Please design the underside closure of a pedal base. It also carries the feet and gives access to the battery.

The base is 80 × 222 mm. Measure from its heel end and mid-plane. Its inward flanges reach from the sides to x ±27 (±29 at the heel) and have M3 threads at x ±32, y 29 and 193.

Four rubber feet, 21 mm in diameter, sit at x ±29.5, y 15.5 and 206.5. Each is screwed to a press-in M3 standoff that needs a 4.2 mm hole. A person standing on the pedal puts 1,000 N on the feet, at worst on two of them.

A battery pack of 48 × 58 mm comes out downward, centred at y 78, with a snap connector that needs 11 mm at its heel end. A cover of 58 × 96 mm, centred at y 74, closes the opening. Its two M3 screws sit on the mid-plane at y 32 and 116.

The floor may be oily and gritty. 3,000 a year.

This stays a flat blank: 1.5 mm S355, laser cut and powder coated, with no bends to pay for. At 222 mm it is the full size of the base, with 2 mm corners.

The opening is 50 × 72 mm with 5 mm corners. It gives the pack 1 mm on each side and 3 mm at the toe end, and leaves the connector its 11 mm. The cover overlaps it by 4 mm at the sides and 12 mm at the ends, where its screws go.

Strips 15 mm wide remain beside the opening, and the base's flanges reach over 13 mm of that width. The feet sit largely under the flanges too, so most of a standing load goes straight up into the base and the plate bends little.

The sheet is too thin to tap for M3. The cover's screws therefore get clinch nuts in 4.2 mm holes, and the screws into the base pass through 3.4 mm holes.

The part in CadQuery (millimetres):

```python
"""Bottom plate."""

import cadquery as cq

T = 1.5
CLEAR = {2: 2.2, 3: 3.4, 4: 4.5, 6: 6.5}  # through holes, by thread
CLINCH = {3: (4.2, 6.3, 1.5), 4: (5.4, 7.9, 2)}  # self-clinching nuts: hole, body, height
STANDOFF_D = 4.2
BASE_W = 80
BASE_L = 222
FEET = [(x, BASE_L / 2 + y) for x in (-29.5, 29.5) for y in (-95.5, 95.5)]
PLATE_SCREWS = [(x, BASE_L / 2 + y) for x in (-32, 32) for y in (-82, 82)]
HATCH_Y = 74
HATCH_SCREWS = [(0, -42), (0, 42)]
HOLDER_Y = 4
HOLDER_W = 48
HOLDER_L = 58
HATCH_WINDOW = (HOLDER_W + 2, HOLDER_L + 2 * HOLDER_Y + 6, 5)

width, length, radius = HATCH_WINDOW
window = (
    cq.Workplane("XY", origin=(0, HATCH_Y, 0))
    .rect(width, length)
    .extrude(T)
    .edges("|Z")
    .fillet(radius)
)

plate = (
    cq.Workplane("XY")
    .box(BASE_W, BASE_L, T, centered=(True, False, False))
    .edges("|Z")
    .fillet(2)
    .faces(">Z")
    .workplane(origin=(0, 0, 0))
    .pushPoints(FEET)
    .hole(STANDOFF_D)
    .pushPoints(PLATE_SCREWS)
    .hole(CLEAR[3])
    .pushPoints([(x, HATCH_Y + y) for x, y in HATCH_SCREWS])
    .hole(CLINCH[3][0])
    .cut(window)
)

result = plate
```
